Holding a carriage's drive pinion and gear motor, this piece rocks to lift the pinion off its rack, in a bay 48.2 mm wide; 300 a year. From the middle of the pinion's teeth (x along the rail, y along the pinion's axis to the motor, z up) it meets the pinion, 33 mm over its teeth with a hub from y −8 to 22; a 10 × 26 × 8 mm bearing at each hub end; a 26 mm sleeve that backs the second bearing from y 30 on into the motor plate, locked by an M4 set screw from the +x side at y 35, z 0; a motor plate at y 50 with M5 screws at x ±18.5, z −7 and 14; an 8 mm pivot pin along x at y 38, z 25; two 14 mm springs pressing down 100 N each at x ±10, y −26.5, z −12; and a lifting ring, 18 mm across and 7 mm wide, at x 24, y 14.9, z 4.3. The 10 mm wide rack tops out at z −13.5, the rail at z −18.8; the teeth take 600 N along the rail at worst, and two coupling screws at y 40 and 46.5 are reached from below.

First, the springs must keep the teeth in mesh. They act 64.5 mm from the pivot and the teeth 38 mm from it, so they give 200 × 64.5 / 38 = 339 N, less the motor's overhang. The teeth push apart with 600 × tan 20° = 218 N.

The body is milled from 6061. Both bearings sit in one 26 mm bore, cut in a single pass from the motor side, so they line up. It stops 3 mm short of the far face, and that wall holds the first bearing.

A window 35 mm wide lets the pinion in from above with 1 mm at each side of its teeth. Underneath, a channel clears the rack by 1.2 mm.

The body is 48 mm wide, nearly filling the bay, which gives the pivot pin its longest bearing. A thin toe reaches out under the springs, and a raised lug carries the pin. Two 4.5 mm holes in the underside pass a key to the coupling screws.

The part in CadQuery (millimetres):

```python
"""Carrier."""

from math import cos, radians, sin
import cadquery as cq


def polar(r, angle):
    return r * cos(radians(angle)), r * sin(radians(angle))


PITCH = {3: 0.5, 4: 0.7, 5: 0.8, 6: 1, 8: 1.25, 10: 1.5}
B6000 = (10, 26, 8)
LEAD_IN = 0.5
PRESS, SLIP = 0.02, 0.03  # reamed under or over a bought pin, bush or ring
MODULE = 1.5
RAIL_Z = 80
RACK_TOP = 29.3
BODY_X = (-101, -12)
RACK_WAY = RAIL_Z + RACK_TOP + 1.2  # what passes over the rack stays above this
PINION_TEETH = 20
PINION_HUB = (-8, 22)
DRIVE_AT = cq.Vector(-50, 0, RAIL_Z + RACK_TOP - MODULE + MODULE * PINION_TEETH / 2)
CARRIER_W, CARRIER_Y, CARRIER_Z, CARRIER_LUG = 48, (-19, 50), (-16, 22), (28, 33.5)
CARRIER_WINDOW = 35
TOE_Y, TOE_Z = -36, -10.5
SPRING_D = 14
SPRING_SEAT = 1.5
SPRING_FEET = [(x, -26.5) for x in (-10, 10)]
PIVOT = cq.Vector(0, 38, 25)
PIVOT_D = 8
CARRIER_SCREWS = [(x, z) for x in (-18.5, 18.5) for z in (-7, 14)]
COUPLING_Y = (40, 46.5)
KEY_HOLE, SLEEVE_SCREW_Y = 4.5, 35  # a key reaches the coupling screws from below, through carrier and sleeve
RELEASE_AT = cq.Vector(BODY_X[1], 12, 131)
CAM_PIN = 6
THROW = 2
CAM_ANGLE = -35
CAM_PUSH = 115
CAM_RING, RING_SEAT = (12, 18, 7), 7.2  # ring: bore, outside, width; the bore leaves the lifting pin room to drop back while the teeth stand tip on tip
RING_AT = (cq.Vector(CARRIER_W / 2, RELEASE_AT.y, RELEASE_AT.z - DRIVE_AT.z) + cq.Vector(0, *polar(THROW, CAM_ANGLE))
           - cq.Vector(0, *polar((CAM_RING[0] - CAM_PIN) / 2, CAM_PUSH)))


def block(width, ys, zs):
    """A box centred on x = 0."""
    return (
        cq.Workplane("XY", origin=(0, ys[0], zs[0]))
        .box(width, ys[1] - ys[0], zs[1] - zs[0], centered=(True, False, False))
    )


(y0, y1), (z0, z1), (lug_y, lug_z) = CARRIER_Y, CARRIER_Z, CARRIER_LUG
carrier = (
    block(CARRIER_W, CARRIER_Y, CARRIER_Z)
    .union(block(CARRIER_W, (lug_y, y1), (z1, lug_z)))
    .union(block(CARRIER_W, (TOE_Y, y0), (z0, TOE_Z)))
)

spring_seats = (
    cq.Workplane("XY", origin=(0, 0, TOE_Z - SPRING_SEAT))
    .pushPoints(SPRING_FEET)
    .circle((SPRING_D + 0.5) / 2)
    .extrude(SPRING_SEAT)
)
rack_way = block(CARRIER_W, (-7, 11), (z0, RACK_WAY - DRIVE_AT.z))
window = (
    block(CARRIER_WINDOW, (PINION_HUB[0] - 0.3, PINION_HUB[1] + 0.3), CARRIER_Z)
    .edges("|Z")
    .fillet(4.2)
)
carrier = carrier.cut(spring_seats).cut(rack_way).cut(window)

# A fitting bore with its lead-in.
bore = (
    cq.Workplane("XZ", origin=(0, y1, 0))
    .circle(B6000[1] / 2)
    .extrude(y1 - PINION_HUB[0] + B6000[2])
)
carrier = carrier.cut(bore).faces(">Y").edges("%CIRCLE").chamfer(LEAD_IN)

shaft_hole = cq.Workplane("XZ", origin=(0, y0, 0)).circle(20.5 / 2).extrude(-5)
pivot_hole = (
    cq.Workplane("YZ", origin=(-CARRIER_W / 2, PIVOT.y, PIVOT.z))
    .circle((PIVOT_D + SLIP) / 2)
    .extrude(CARRIER_W)
)
ring_seat = (
    cq.Workplane("YZ", origin=RING_AT.toTuple())
    .circle((CAM_RING[1] - PRESS) / 2)
    .extrude(-RING_SEAT)
)
key_holes = (
    cq.Workplane("XY")
    .pushPoints([(0, y) for y in COUPLING_Y])
    .circle(KEY_HOLE / 2)
    .extrude(z0)
)
sleeve_screw = (
    cq.Workplane("YZ", origin=(0, SLEEVE_SCREW_Y, 0))
    .circle(4 / 2)
    .extrude(CARRIER_W / 2)
)
carrier = (
    carrier.cut(shaft_hole)
    .cut(pivot_hole)
    .cut(ring_seat)
    .cut(key_holes)
    .cut(sleeve_screw)
)

# Blind threads, with their core holes three pitches deeper.
screws = cq.Workplane("XZ", origin=(0, y1, 0)).pushPoints(CARRIER_SCREWS)
threads = screws.circle(5 / 2).extrude(10)
cores = screws.circle((5 - PITCH[5]) / 2).extrude(10 + 3 * PITCH[5])
carrier = carrier.cut(threads).cut(cores)

result = carrier
```
